A pool robot's lid ends in a tongue 100 mm wide, and one finger should release it. Springs push up on the shut lid, with 12 N at this end, and lift it ajar once it is free. Pressing the lid down must latch it again.

The catch is the underside of a fixed floor, 2.6 thick, whose edge lies 0.3 ahead of the tongue's tip. Take that underside as height zero. In front of the tongue is a finger pocket 92 wide. The part hangs from two bosses in the lid, 6 across with 2.3 pilots, that end at height 2.6, 13.5 behind the tip and 41 either side of the middle. The lid's inner face is 12 to 15 up. A water duct fills the space below between ±33.3; outside that there are 30 mm of depth. Chlorinated water, thousands of openings. Volume: 100,000 a year.

With 15 mm at most above the catch, a straight spring arm would be short and stiff. I fold it: each leg is a U that goes down beside the duct and back up, so the front limb bends over 22 mm. There are two legs, 11 wide, because the duct takes the middle.

Each has a square barb that reaches about 1.3 under the floor's edge, so the springs' 6 N per leg can't work it loose. Below the barb a slope pushes the limb back when the lid is pressed shut. A paddle joins the legs above the floor, where a finger in the pocket pulls it back.

The limb is about 1.85 thick. Moving 1.3 strains it by 0.7 % and takes some 11 N for both legs. Acetal stands that many times over and doesn't soften in water. It is injection moulded in one piece, and two 2.9 screws hold its 2.6 ears to the bosses.

The model, in build123d:

```python
"""Lid latch. Two U-shaped legs with square barbs. A finger pulls the paddle between them back, and the springs under the lid lift it ajar.

x runs across from the middle, y forward and z up. The catch, height zero in the brief, is at z = 246.4, and the tongue's tip at y = -56.
"""

import math
from functools import cache
from build123d import *

def oblong(x0, x1, y0, y1, r=0):
    """The corners (x, y, radius) of a rectangle."""
    return [(x0, y0, r), (x1, y0, r), (x1, y1, r), (x0, y1, r)]


DRAFT = 1.0
FINE_DRAFT = 0.6  # ribs, bores and teeth
SMALL_PASS = 3.3
SEAM = [(0, -291, 237.9), (58, -290.3, 237.9), (107, -282.7, 237), (141, -261, 234.5), (159, -221, 229.9), (164.5, -175, 224.6), (165.5, -135, 220),
        (165, -115, 220), (161, -96, 229), (150, -73, 240), (130, -55, 251), (100, -39, 261), (57, -28, 270), (0, -24, 274)]
LID_FRONT = -111
TONGUE_TIP = -56
RIDGE = [(-330, 240), (-285, 254), (-235, 263), (-170, 266), (-110, 267), (-50, 264), (40, 255)]
SKIN = 3  # the lid's upright thickness
LATCH_SCREW, LATCH_X, LATCH_TOP, LATCH_ROOT, CATCH = (41, -69.5), (35.5, 46.5), 249, 224, 246.4  # the lid's latch
CUT, KEEP = Mode.SUBTRACT, Mode.INTERSECT
SIDE = Plane.YZ  # outlines in (y, z), heights along x


def lean(height, draft=DRAFT):
    return abs(height) * math.tan(math.radians(draft))


def outline(corners, z=0, inset=0):
    """A closed wire through corners (x, y, radius), moved inward by inset."""
    points = [Vector(c[0], c[1], z) for c in corners]
    turn = math.copysign(1, sum(a.cross(b).Z for a, b in zip(points, points[1:] + points[:1])))
    bends = []
    for k, (corner, p) in enumerate(zip(corners, points)):
        a, b = (p - points[k - 1]).normalized(), (points[(k + 1) % len(points)] - p).normalized()
        p += Vector(-a.Y - b.Y, a.X + b.X) * (turn * inset / (1 + a.dot(b)))
        r = max(corner[2] - inset * turn * math.copysign(1, a.cross(b).Z), 0.3) if len(corner) > 2 and corner[2] else 0
        half = math.acos(a.dot(b)) / 2
        bends.append((p - a * r * math.tan(half), p + (b - a).normalized() * r * (1 / math.cos(half) - 1), p + b * r * math.tan(half), r))
    edges = []
    for (start, middle, end, r), following in zip(bends, bends[1:] + bends[:1]):
        edges += [Edge.make_three_point_arc(start, middle, end)] if r else []
        edges += [Edge.make_line(end, following[0])] if (following[0] - end).length > 1e-6 else []
    return Wire(edges)


def stacked(corners, levels, at=Plane.XY):
    """An outline lofted straight through levels (height, inset)."""
    return Solid.make_loft([at * outline(corners, z, inset) for z, inset in levels], ruled=True)


def drafted(corners, z0, z1, draft=DRAFT, inset=0, at=Plane.XY):
    """An outline at z0, drawn to z1 and narrowing on the way (widening, if the draft is negative)."""
    if not draft:
        return Solid.extrude(at * Face(outline(corners, z0, inset)), at.z_dir * (z1 - z0))
    return stacked(corners, [(z0, inset), (z1, inset + lean(z1 - z0, draft))], at)


def across(profile, half=300):
    """A side profile (y, z) drawn right across."""
    return drafted(profile, -half, half, 0, at=SIDE)


def block(x0, x1, y0, y1, z0, z1):
    return Solid.make_box(x1 - x0, y1 - y0, z1 - z0, Plane((x0, y0, z0)))


def turned(profile, place=(0, 0), at=Plane.XY):
    """A profile (radius, height) revolved about an upright axis through place."""
    return at * Pos(*place) * Solid.revolve(Plane.XZ * Face(outline(profile)), 360, Axis.Z)


def post(place, z0, z1, d, draft=FINE_DRAFT, at=Plane.XY):
    """A round boss or hole, d across at its tip z1 and wider at its root z0."""
    return turned([(0, z0), (d / 2 + lean(z1 - z0, draft), z0), (d / 2, z1), (0, z1)], place, at)


def bore(place, z0, z1, d, at=Plane.XY):
    return post(place, z0, z1, d, 0, at)


def both(*shapes):
    """Features of the right side, and their images on the left."""
    return [*shapes, *(s.mirror(Plane.YZ) for s in shapes)]


def sheet(height, xs, ys, top, bottom):
    """A sculpted skin over a grid, from bottom to top above its height."""
    rows = [Wire([Edge.make_spline([(x, y, height(x, y) + top) for x in xs], parameters=list(xs))]) for y in ys]
    return Solid.extrude(Shell.make_loft(rows).faces()[0], (0, 0, bottom - top))


def between(rows, t):
    """The value at t, straight between the rows (t, value)."""
    (t0, a), (t1, b) = next((pair for pair in zip(rows, rows[1:]) if t <= pair[1][0]), rows[-2:])
    return a + (b - a) * (t - t0) / (t1 - t0)


def lower_of(a, b, blend):
    """The lower of two heights, rounded over where they cross."""
    return min(a, b) - max(blend - abs(a - b), 0) ** 2 / (4 * blend)


def ease(t):
    t = min(max(t, 0), 1)
    return t * t * (3 - 2 * t)


def seam_height(y):
    return between([SEAM[0][1:], SEAM[6][1:]], min(y, SEAM[6][1]))


def roof(x, y):
    """Height of the lid: a crown that rolls down to the seam, a duct's hump along its middle and a scoop on each side."""
    x = abs(x)
    crown = sum(between(RIDGE, y + dy) for dy in (-15, 0, 15)) / 3 - (24 - 6 * ease((-190 - y) / 70)) * (x / 150) ** 2
    crown += 4 * ease((70 - x) / 35) * ease((-130 - y) / 50) * ease((y + 285) / 40)
    crown -= 9 * ease((x - 55) / 22) * ease((150 - x) / 30) * ease((-118 - y) / 16) * ease((y + 235) / 100)
    reach = ((x / SEAM[6][0]) ** 4.5 + (max(LID_FRONT - y, 0) / (LID_FRONT - SEAM[0][1])) ** 4.5) ** (1 / 4.5)
    return lower_of(crown, seam_height(y) + SKIN + 1.2 + 150 * (1 - min(reach, 1.25)), 14)


@cache
def lid_sheet(top, bottom):
    return sheet(roof, range(-200, 201, 10), range(-325, -14, 10), top, bottom)


def latch_sides():
    return stacked(oblong(*LATCH_X, -80, -40), [(215, lean(CATCH - 215, FINE_DRAFT)), (CATCH, 0), (265, lean(265 - CATCH, FINE_DRAFT))])


def latch_slot():
    """Between the two limbs of a leg."""
    return across([(TONGUE_TIP + y, z, *r) for y, z, *r in ((-1.9, 265), (-2.4, LATCH_ROOT - 2, 1.8), (-6.2, LATCH_ROOT - 2, 1.8), (-6.7, 265))])


foot, back = LATCH_ROOT - 5, LATCH_SCREW[1] - TONGUE_TIP - 4
leg = [(-0.5, 265), (-0.3, CATCH), (1.6, CATCH), (1.6, CATCH - 0.8), (-0.3, CATCH - 6), (-0.6, foot, 4), (-9.4, foot, 4), (-9.8, CATCH), (back, CATCH),
       (back + 0.1, LATCH_TOP), (-5, LATCH_TOP), (-5, 265)]
paddle = [(-0.5, 265), (-0.3, CATCH), (-3, CATCH), (-3, 265)]
profile = lambda corners: across([(TONGUE_TIP + y, *rest) for y, *rest in corners])
with BuildPart() as latch:
    add([*both(profile(leg) & latch_sides()), profile(paddle) & block(-LATCH_X[0] - 1, LATCH_X[0] + 1, -70, -40, CATCH + 1.6, 270)])
    add([latch_slot(), *both(bore(LATCH_SCREW, 240, 260, SMALL_PASS))], mode=CUT)
    add(lid_sheet(-SKIN - 0.5, -80), mode=KEEP)

result = latch.part
```
